- Carries the push rod that pulls a canister's release pin on a drone.
- Datum: the upright centreline of the canister's eye, at the pin's axis; x runs along the pin.
- Above: a 25 mm square rail, its underside at z = 32.
- Below: the pin's housing, 64 mm long, its top at z = 26. Two M5 screws at x = ±19 pass from the rail into it.
- The push rod's case has its front face at x = 81. It has two M3 threads at z = 10, 18 mm apart. Its 8 mm rod runs on the pin's axis toward the housing.
- The rod pulls or pushes with up to 500 N.
- Spray and smoke. 360 needed yearly.

The rod pulls 32 mm below the rail, so the piece is an L: one leg between rail and housing, the other hanging down at the rod's face. The 6 mm gap matches a stock 120 by 40 by 6 mm angle in 6061. I saw off 30 mm slices and drill them in a jig; there is nothing to mill or bend.

The long leg reaches past the whole housing, so the housing seats fully. It has two 5.5 mm holes. The short leg has two 3.4 mm holes for the case and a 9 mm one that clears the rod by 0.5 mm all round.

At the inside corner, 500 N acts on a 26 mm lever: 13 N m. A section 30 by 6 mm has a modulus of 180 mm³, so it sees 72 MPa, well under the alloy's yield.

The model, in FreeCAD:

```python
"""L bracket. A slice of angle with its heel on y: the long leg lies under the rail, the short one carries the actuator.

Drawn upside down: the origin is at the brief's x = 81, z = 32; x runs toward the housing, and z runs down.
"""

import FreeCAD as App
import Part
from FreeCAD import Vector

CLEAR = {3: 3.4, 4: 4.5, 5: 5.5, 6: 6.6, 8: 9}  # clearance holes by thread
STATION_Z = 628
RACK_Z = 660
CLEVIS_SCREW_X = 19
ANGLE, BRACKET_TOP = (120, 40, 6), RACK_Z - STATION_Z  # the L bracket's stock
PUSH_X = 81
PUSH_ROD_D = 8
PUSH_SCREW_Y = 9
PUSH_SCREW_Z = 10
BRACKET_W = 30

# at, outward normal, diameter, depth
BRACKET_HOLES = [*[(Vector(PUSH_X + side * CLEVIS_SCREW_X, 0, 0), Vector(0, 0, -1), CLEAR[5], ANGLE[2] + 1) for side in (-1, 1)],
                 *[(Vector(0, side * PUSH_SCREW_Y, BRACKET_TOP - PUSH_SCREW_Z), Vector(-1, 0, 0), CLEAR[3], ANGLE[2] + 1) for side in (-1, 1)],
                 (Vector(0, 0, BRACKET_TOP), Vector(-1, 0, 0), PUSH_ROD_D + 1, ANGLE[2] + 1)]

long, short, wall = ANGLE
points = [(0, 0), (long, 0), (long, wall), (wall, wall), (wall, short), (0, short), (0, 0)]
profile = Part.makePolygon([Vector(x, -BRACKET_W / 2, z) for x, z in points])
bracket = Part.Face(profile).extrude(Vector(0, BRACKET_W, 0))
for at, normal, d, depth in BRACKET_HOLES:
    bracket = bracket.cut(Part.makeCylinder(d / 2, depth, at, normal * -1))

result = bracket
Part.show(result)
```
